Please design the plug that closes the purge port of a tool gas line, 1,000 a year. A nut presses it on the port, and the two must stay together when the fitter takes them off.

Zero is the plug's sealing plane. It faces an annealed nickel gasket, 11.9 mm across with a 5.6 mm hole, which the port's own raised ring meets from the other side on a 7.85 mm circle. The nut turns round the plug. Its floor lies from 4.8 to 7.9 mm behind the plane and has a 9.1 mm bore; in front of the floor the bore is 12.76 mm. A DIN 6799 clip of size 6, 0.7 mm thick, is available to keep the nut on.

Argon, helium, nitrogen or oxygen stands against the plug at up to 17.2 bar, from −26 to 74 °C. No rubber, grease or thread may touch the gas, nor metal rougher than Ra 0.4 µm.

The nut has to turn while the plug stands still, or the sealing faces would scrub on the gasket. They are therefore two pieces. The plug is turned from 316L and electropolished, since its face meets the gas.

A bead of 1 mm radius, 0.4 mm proud on the 7.85 mm circle, bites the nickel opposite the port's ring. Gas pushes on that circle with 1.72 × π/4 × 7.85² = 83 N. A 12.65 mm collar passes this and the gasket's squeeze to the nut's floor, and fits the 12.76 mm bore closely enough to centre the plug.

Behind the collar an 8.9 mm neck runs through the floor with 0.1 mm all round. The clip's groove, 6 mm in diameter and 0.75 mm wide, starts at 8.4 mm. That leaves the nut 0.5 mm of end play, so it spins freely but cannot drop off.

The face has a shallow 5 mm recess inside the bead.

CAD program (FreeCAD, mm):

```python
"""Blanking plug."""

import FreeCAD as App
import Part
from FreeCAD import Vector

BEAD_H = 0.4
BEAD_R = 1
PURGE_BEAD = 7.85
PLUG_HEAD, PLUG_L, CLIP_Z, CLIP_D, CLIP_T = 4.8, 10.4, 8.4, 6, 0.7
PLUG_RECESS, PLUG_RECESS_DEPTH = 5, 1


def half_section(*corners):
    """Face to revolve, through (diameter, z). A third number chamfers that corner."""
    points = [Vector(d / 2, 0, z) for d, z, *_ in corners]
    outline = []
    for i, (point, corner) in enumerate(zip(points, corners)):
        if len(corner) == 3:
            for neighbour in (points[i - 1], points[(i + 1) % len(points)]):
                outline.append(point + (neighbour - point).normalize() * corner[2])
        else:
            outline.append(point)
    return Part.Face(Part.makePolygon(outline + outline[:1]))


def bead(d):
    """The round sealing bead of a face seal, its crest at z = 0."""
    return Part.makeTorus(d / 2, BEAD_R, Vector(0, 0, -BEAD_R))


groove = -CLIP_Z - CLIP_T - 0.05
# head, collar and neck of a face seal 1/4 gland
plug = half_section(
    (0, -BEAD_H), (11.4, -BEAD_H, 0.5), (11.4, -3.6), (12.65, -3.6, 0.2), (12.65, -PLUG_HEAD),
    (8.9, -PLUG_HEAD), (8.9, 0.7 - CLIP_Z), (8, 0.3 - CLIP_Z),
    (8, -CLIP_Z), (CLIP_D, -CLIP_Z), (CLIP_D, groove), (8, groove), (8, -PLUG_L, 0.3), (0, -PLUG_L),
).revolve(Vector(0, 0, 0), Vector(0, 0, 1), 360)
plug = plug.fuse(bead(PURGE_BEAD)).removeSplitter()
# recess inside the bead
plug = plug.cut(Part.makeCylinder(PLUG_RECESS / 2, PLUG_RECESS_DEPTH, Vector(0, 0, -PLUG_RECESS_DEPTH)))

result = plug
Part.show(result)
```
